Three small servo motors in each robot drive toothed belts, and each needs a mount that lets the belt be tensioned. One design should serve all three, so 1,200 a year.

Take the motor's shaft as centre and the belt's direction as x. The motor has a 60 mm square flange, a 50 mm spigot 3 mm high, and four 4.5 mm holes on a 70 mm circle at 45°. It passes from outside through a window in an aluminium casting, 67 mm along x and 64 mm across. Round the window is a milled seat with M4 threads at (±39, ±18); there is room for 98 x 63 mm.

The motor must shift 2 mm each way along x. The belt pulls with up to 400 N, at most 14° off x. The mount works under a cover, in dry air.

The motor has to go in through the window and still be held from outside, so I put a plate across its face. The plate bridges the window along x and bears on the seat at both ends.

It is 92 x 60 mm, laser-cut from 4 mm S235. Steel lets me thread the plate itself: four M4 on the 70 mm circle take the motor's screws, so no nuts stand up beside the belt. The middle hole is 50.3 mm and centres the spigot.

Four slots, 4.5 mm wide, give the 2 mm of travel each way, and the motor still clears the window's ends by 1.5 mm. Friction holds the tension: four M4 at 2 kN each, with 0.145, hold nearly 1.2 kN against the belt's 400 N.

The threads are tapped in a jig and the plate is zinc plated.

The part in CadQuery (millimetres):

```python
"""Motor plate."""

import cadquery as cq

CLEAR = {3: 3.4, 4: 4.5, 5: 5.5, 6: 6.6, 8: 9, 10: 11, 12: 13.5, 16: 18}

SERVO_60_BOLT_CIRCLE, SERVO_60_SCREW, SERVO_60_SPIGOT = 70, 4, 50

MOTOR_PLATE_THICKNESS, BELT_TRAVEL = 4, 2

plate = (
    cq.Workplane("XY")
    .rect(92, 60)
    .extrude(MOTOR_PLATE_THICKNESS)
    .edges("|Z")
    .fillet(7)
)

# slots for the plate's screws, long enough for the belt travel
plate = plate.cut(
    cq.Workplane("XY")
    .rarray(78, 36, 2, 2)
    .slot2D(2 * BELT_TRAVEL + CLEAR[4], CLEAR[4])
    .extrude(MOTOR_PLATE_THICKNESS)
)

# spigot hole
plate = plate.cut(
    cq.Workplane("XY")
    .circle((SERVO_60_SPIGOT + 0.3) / 2)
    .extrude(MOTOR_PLATE_THICKNESS)
)

# tapped holes for the servo
plate = plate.cut(
    cq.Workplane("XY")
    .polarArray(SERVO_60_BOLT_CIRCLE / 2, 45, 360, 4)
    .circle(SERVO_60_SCREW / 2)
    .extrude(MOTOR_PLATE_THICKNESS)
)

result = plate
```
